In a power-off brake, six springs of 74 N press this moving plate against a lined disc, and a ring magnet pulls it back 0.15 mm. All positions are from the axis: the magnet is 75 mm across, its inner pole runs from 10.5 to 19 mm radius and its coil from there to 29; the springs, 6.4 mm across, push at 33.3 mm radius at 0, 90, 120, 210, 240 and 330°. Three fixed posts of 7 mm at 33.5 mm radius (60, 180, 300°) must take the plate's torque, up to 5.4 N m, three screw heads of 7 mm stand up at the same radius (30, 150, 270°), and a hub of 19.5 mm turns through the middle. The linings rub from 24.5 to 29.5 mm radius; 6,000 brakes are built a year.

The plate is part of the magnet's circuit, so it has to be soft steel: S235, blanked in one stroke. It is plated against rust and then ground on both faces, which leaves bare, flat steel for the lining.

Its thickness follows from the flux. At 19 mm radius, 4.8 mm of plate gives 2π × 19 × 4.8 = 573 mm². Even if the inner pole alone had to beat the 445 N of springs, that section would carry about 1.6 T.

At 74 mm diameter the plate covers the springs' full width. Three notches of 7.2 mm slide on the posts with 0.1 mm a side and pass the torque into them. Three more of 8 mm clear the screw heads. All six open outwards, with rounded mouths. The 21 mm bore stays 0.75 mm off the turning hub.

CAD program (CadQuery, mm):

```python
"""Armature."""

import math
import cadquery as cq

BRAKE_RECESS_D = 21
ARMATURE_T = 4.8
ARMATURE_D = 74
ARMATURE_BORE = BRAKE_RECESS_D
SPACER_R = 33.5
SPACER_ANGLE = 60
SPACER_D = 7
BRAKE_SCREW_ANGLE, BRAKE_SCREW_NOTCH = 30, 8  # angle of the first screw head, and width of the notches that clear the heads


def notches(r, count, first, width, t):
    """Round-ended slots that open outward from a bolt circle."""
    return (
        cq.Workplane("XY")
        .polarArray(r + 10, first, 360, count)
        .slot2D(20 + width, width)
        .extrude(t)
    )


def notched_disc(d, bore, width, t):
    return (
        cq.Workplane("XY")
        .circle(d / 2)
        .extrude(t)
        .rotate((0, 0, 0), (0, 0, 1), SPACER_ANGLE)  # the rim's seam falls in a notch
        .cut(notches(SPACER_R, 3, SPACER_ANGLE, width, t))
        .cut(notches(SPACER_R, 3, BRAKE_SCREW_ANGLE, BRAKE_SCREW_NOTCH, t))
        .edges("|Z")
        .filter(lambda e: abs(math.hypot(e.Center().x, e.Center().y) - d / 2) < 0.01)
        .fillet(1)
        .cut(cq.Workplane("XY").circle(bore / 2).extrude(t))
    )


result = notched_disc(ARMATURE_D, ARMATURE_BORE, SPACER_D + 0.2, ARMATURE_T)
```
